Please design the plate that closes the lower end of a gate valve's body. The body is a flat shell of 4 mm 304L sheet, 240 × 34 mm inside with 5 mm corners, and it ends 120 mm below the bore's axis. Guide tracks inside come down to 110 mm below the axis, so the plate must stay under them.

A stop block, 30 mm long and 10 mm wide, stands in the middle of the upper face, lengthwise. The gate lands on it each time the valve shuts. If the gate blocks, the block is pushed down with up to 5.3 kN: 3.5 kN from the 80 mm air piston at 7 bar, times 1.5 in the linkage.

Above the plate is ultra-high vacuum, below it one atmosphere. The joint to the shell must be leak-tight, with no crevice towards the vacuum. The body is baked at 150 °C. Quantity: 300 a year.

The stop's load sets the thickness, not the vacuum. Across the 34 mm width the plate acts as a beam held at both long edges: 5,300 × 34/8 = 22.5 N·m. By the time it reaches an edge, the load has spread from 30 mm to about 54 mm. In 4 mm sheet that is 6 × 22,500/(54 × 4²) = 156 MPa, below the 170 MPa or so at which 304L yields. A 3 mm plate would see 278 MPa.

It is laser cut from 304L, the shell's own steel, so the two weld together well. The outline is 239.8 × 33.8 mm, which leaves a 0.1 mm gap all round for a fitted seam.

The lower edge has a ground 3 mm bevel, leaving 1 mm of full edge at the top. The weld is made from outside and melts through that last millimetre, so no slit is left on the vacuum side to trap gas.

CAD program (CadQuery, mm):

```python
"""Floor. Its underside, at z = 0, lies 120 mm below the bore's axis."""

import cadquery as cq

BODY_W = 248
BODY_T = 42
WALL = 4
BEND_R = 5
WELD_GAP = 0.1
FLOOR_BEVEL = 3  # the floor's thin edge is dressed to its shell and welded right through
INNER_W, INNER_T = BODY_W - 2 * WALL, BODY_T - 2 * WALL


def mouth(grown=0):
    """The outline of the shell's mouth, grown all round."""
    return (
        cq.Sketch()
        .rect(INNER_W + 2 * grown, INNER_T + 2 * grown)
        .vertices()
        .fillet(BEND_R + grown)
        .reset()
    )


floor = (
    cq.Workplane("XY")
    .placeSketch(mouth(-WELD_GAP))
    .extrude(WALL)
    .faces("<Z")
    .edges()
    .chamfer(FLOOR_BEVEL)
)

result = floor
```
